This block carries one sliding bush of a vertical air lift and ties it to a horizontal rung. Datum: the axis of the 20 mm lift rod, at the rung's mid-height.

The rung's face is vertical, 37 mm from the axis, 40 mm high, with a slot for M8 nuts along its middle. The bush is a bought polymer one: 23 mm outside, 21.5 mm long overall, with a 30 x 1.5 mm flange on top. It needs a 23 H7 press seat and must not creep upward. A mast stands 45 mm from the axis on the side away from the rung. At the bottom of the stroke a fixed block waits 30 mm below mid-height.

Load is about 140 N toward or away from the rung in work, and 2 kN in a crash. Fitters align the block by sliding it on the rung. 48 a year, for damp air.

The crash load pulls the block off the rung, so the foot and its screws decide the shape. I mill it from 6061, 36 mm high, which leaves 12 mm above the fixed block.

The foot is 84 mm wide and 10 mm thick, with two M8 screws 64 mm apart. From each screw to the 34 mm boss is 15 mm: 1,000 N x 15 / (36 x 10² / 6) = 25 MPa, far below yield. The 7.5 mm fillets at the boss just clear the screw heads. Their 9 mm holes and the rung's slot allow the alignment.

The bore is 23 mm with a 0.5 mm lead-in, leaving 5.5 mm of wall. A 30.5 mm recess sinks the flange flush. An M6 thread in the top, 19.5 mm from the axis, takes a screw whose washer overlaps the flange and keeps the bush down.

CAD program (CadQuery, mm):

```python
"""Bush block. Its underside is z = 0, 18 mm below the rung's mid-height; the rung is toward +x."""

import cadquery as cq

P = 40  # aluminium profile, slot 8
PITCH = {4: 0.7, 5: 0.8, 6: 1, 8: 1.25, 10: 1.5}
ROD_X = 525
ARM_X = 582
BUSH_D = 23
BUSH_BLOCK_H = 36
BUSH_BLOCK_W = 84
BUSH_BOSS = 34
BUSH_BLOCK_SCREWS = 64
BUSH_FLANGE_D, BUSH_FLANGE_T, BUSH_KEEPER = 30, 1.5, 19.5  # a screw and washer keep the sunk flange down


def tapped_room(d, depth):
    """What a tapped bore takes away, from the origin down along z."""
    r = d / 2
    pilot = round(d - PITCH[d] + 0.01, 1) / 2
    end = depth + 5 * PITCH[d]
    return (
        cq.Workplane("XZ")
        .polyline([(0, 0), (r, 0), (r, -depth), (pilot, -depth), (pilot, 0.6 * pilot - end), (0, -end)])
        .close()
        .revolve(360, (0, 0), (0, 1))
    )


ROD_REACH = ARM_X - P / 2 - ROD_X
EDGE = 0.5  # lead-in

BUSH_BLOCK_BASE, BUSH_RECESS = 10, BUSH_FLANGE_D + 0.5
FOOT_X = ROD_REACH - BUSH_BLOCK_BASE


def bush_block_body():
    """The lift rod's axis is the origin; the foot seats on a rung."""
    half = [
        (ROD_REACH, BUSH_BLOCK_W / 2),
        (FOOT_X, BUSH_BLOCK_W / 2),
        (FOOT_X, BUSH_BOSS / 2),
        (-BUSH_BOSS / 2, BUSH_BOSS / 2),
    ]
    inner_corners = cq.selectors.BoxSelector(
        (FOOT_X - 1, -BUSH_BOSS / 2 - 1, 0), (FOOT_X + 1, BUSH_BOSS / 2 + 1, BUSH_BLOCK_H)
    )
    return (
        cq.Workplane("XY")
        .polyline(half + [(x, -y) for x, y in half[::-1]])
        .close()
        .extrude(BUSH_BLOCK_H)
        .edges("|Z").edges(inner_corners).fillet(7.5)
        .edges("|Z and <X").fillet(12)
        .edges("|Z and (>Y or <Y)").fillet(2)
    )


# The bore, with its lead-in below the flange's recess
seat = BUSH_BLOCK_H - BUSH_FLANGE_T
bush_room = (
    cq.Workplane("XZ")
    .polyline([
        (0, 0),
        (BUSH_D / 2, 0),
        (BUSH_D / 2, seat - EDGE),
        (BUSH_D / 2 + EDGE, seat),
        (BUSH_RECESS / 2, seat),
        (BUSH_RECESS / 2, BUSH_BLOCK_H),
        (0, BUSH_BLOCK_H),
    ])
    .close()
    .revolve(360, (0, 0), (0, 1))
)

screw_holes = (
    cq.Workplane("YZ", origin=(ROD_REACH, 0, BUSH_BLOCK_H / 2))
    .pushPoints([(s * BUSH_BLOCK_SCREWS / 2, 0) for s in (-1, 1)])
    .circle(9 / 2)
    .extrude(-BUSH_BLOCK_BASE)
)

result = (
    bush_block_body()
    .cut(bush_room)
    .cut(screw_holes)
    .cut(tapped_room(6, 13).translate((BUSH_KEEPER, 0, BUSH_BLOCK_H)))
)
```
